Hold down the battery of a delivery robot. The pack weighs 3.5 kg, is 156 mm long and 80 mm wide, and stands on a foam pad, squeezed to 3.5 mm, on a hatch in the chassis floor, between two cast ribs along its sides; it is pushed in and taken out from below, while this part stays in place. Measured from four cast bosses with M5 threads, 96 mm ahead of and behind the pack's centre and 13 mm to each side, the pack's top is 133 mm up. Another foam pad, 5 mm thick when free, goes on the pack and should be squeezed to 3.5 mm. A socket block on the pack's top begins 25 mm to one side of the centre line and must stay clear. Knocks reach 3 g, or 103 N upward, and the pack must not tip lengthwise. 4,000 a year.

The pack comes and goes from below, so the part can be a fixed bridge over it: one strip of 2.5 mm DC01, laser cut, bent four times and zinc plated.

Its underside is 136.5 mm above the bosses, which squeezes the foam to 3.5 mm. The legs stand 0.5 mm off each end of the pack: enough to let it slide up, and close enough to stop it tipping lengthwise.

The strip is 44 mm wide. That keeps 3 mm from the socket block and leaves room for two screws side by side in each foot. The feet turn outward, so the screws are driven from above, clear of the pack.

With 103 N spread by the foam over a span of about 160 mm, the top bends at 103 x 160 / 8 / 45.8 mm³ = 45 MPa, well within this soft steel.

CAD program (OpenSCAD, mm):

```openscad
// Battery strap. x runs forward from the pack's centre, which lies at PACK_X in the robot; z runs up from the ground under the robot, and the bosses' tops lie at z = 38.

$fn = 96;
eps = 0.01;

SIDES = [1, -1];  // left, right
CLEAR_5 = 5.5;

// Each [x, y] on the left, then on the right.
function pair(spots) = [for (side = SIDES, p = spots) [p.x, side * p.y]];

PACK = [156, 80, 138];
PACK_X = -29;
HATCH_Z = 29.5;
FOAM = 3.5;
PACK_Z = HATCH_Z + FOAM;
STRAP_T = 2.5;
STRAP_W = 44;
STRAP_FOOT = 26;
STRAP_Z = 38;
STRAP_HALF = PACK[0] / 2 + 0.5 + STRAP_T / 2;  // to the middle of a leg
STRAP_TOP = PACK_Z + PACK[2] + FOAM;
STRAP_HOLES = pair([[PACK_X + 96, 13], [PACK_X - 96, 13]]);

function unit(v) = v / norm(v);
function left(v) = [-v.y, v.x];

// A right-angled bend at p, from direction u to v: the middle has radius r,
// and the arc lies d to the left of it.
function bend(p, u, v, r, d) =
    [for (a = [0 : 360 / $fn : 90])
        p + r * (v - u) + (r - sign(cross(u, v)) * d) * (u * sin(a) - v * cos(a))];

// One face of the sheet, d to the left of its middle.
function face(points, r, d) =
    let (
        n = len(points) - 1,
        dirs = [for (i = [0 : n - 1]) unit(points[i + 1] - points[i])]
    )
    concat(
        [points[0] + d * left(dirs[0])],
        [for (i = [1 : n - 1]) each bend(points[i], dirs[i - 1], dirs[i], r, d)],
        [points[n] + d * left(dirs[n - 1])]
    );

// The section of a bent sheet whose middle runs through points.
module folded(points, t, r) {
    upper = face(points, r + t / 2, t / 2);
    lower = face(points, r + t / 2, -t / 2);
    polygon(concat(upper, [for (i = [len(lower) - 1 : -1 : 0]) lower[i]]));
}

STRAP_PATH = [
    [-STRAP_HALF - STRAP_FOOT, STRAP_Z + STRAP_T / 2],
    [-STRAP_HALF, STRAP_Z + STRAP_T / 2],
    [-STRAP_HALF, STRAP_TOP + STRAP_T / 2],
    [STRAP_HALF, STRAP_TOP + STRAP_T / 2],
    [STRAP_HALF, STRAP_Z + STRAP_T / 2],
    [STRAP_HALF + STRAP_FOOT, STRAP_Z + STRAP_T / 2]
];

module strap() {
    difference() {
        rotate([90, 0, 0])
            linear_extrude(height = STRAP_W, center = true)
                folded(STRAP_PATH, STRAP_T, STRAP_T);
        for (p = STRAP_HOLES)
            translate([p.x - PACK_X, p.y, STRAP_Z - eps])
                cylinder(h = STRAP_T + 2 * eps, d = CLEAR_5);
    }
}

strap();
```
